In an electric cylinder, a ball screw turns inside a hollow rod that slides along it. The screw's far end is free, and this part limits how far it can swing.
- Screw end: a 15 mm journal, 14 mm long between a 25 mm shoulder with a 1.2 mm chamfer and a circlip.
- Rod: honed stainless bore, 30 mm H8, which must not be scored.
- The screw turns at up to 2,210 rpm, and the rod slides at up to 0.37 m/s.
- The screw's tip sags by about 0.02 mm under its own weight.
- Air has to pass from one side to the other as the rod moves.
- It is fitted from the end of the screw, in a light film of grease. 240 a year.

This should be a guard and not a bearing. A sleeve that ran tight in the bore would rub along the whole stroke and fight any error between screw and rod. At 29.7 mm outside it has 0.15 mm of play all round, several times the sag, so it normally runs clear and touches only if the screw starts to whirl.

When it does touch, it must not mark the honed steel. Acetal slides well on it and is quickly turned from rod. Both outer edges have a 1 mm chamfer, so the sleeve enters the rod without catching.

The length of 14 mm fills the journal between shoulder and circlip. Because the play round the outside is a narrow way for air, six 2.5 mm holes run through on a 23.5 mm circle. The screw's shoulder covers part of each, and its chamfer keeps the rest open.

The model, in OpenSCAD:

```openscad
// Tip sleeve. Keeps the screw's free end from whipping. The screw sags less than the play,
// so it runs clear in the rod's honed bore; the holes pass the air.

$fn = 96;

LEAD_IN = 0.5;  // chamfer on bores, pilots and shaft ends
SCREW_END_D = 15;
SLEEVE_D = 29.7;
SLEEVE_L = 14;
SLEEVE_VENT_D = 2.5;
SLEEVE_VENT_CIRCLE = 23.5;
SLEEVE_CHAMFER = 1;  // on the outer edges

eps = 0.01;
bore = SCREW_END_D / 2;

// Half the section of the turned piece, (radius, z)
module section() {
    polygon([
        [bore, 0],
        [SLEEVE_D / 2 - SLEEVE_CHAMFER, 0],
        [SLEEVE_D / 2, SLEEVE_CHAMFER],
        [SLEEVE_D / 2, SLEEVE_L - SLEEVE_CHAMFER],
        [SLEEVE_D / 2 - SLEEVE_CHAMFER, SLEEVE_L],
        [bore + LEAD_IN, SLEEVE_L],
        [bore, SLEEVE_L - LEAD_IN]
    ]);
}

module sleeve() {
    difference() {
        rotate_extrude() section();
        for (i = [0:5])
            rotate([0, 0, i * 60])
                translate([SLEEVE_VENT_CIRCLE / 2, 0, -eps])
                    cylinder(d = SLEEVE_VENT_D, h = SLEEVE_L + 2 * eps);
    }
}

sleeve();
```
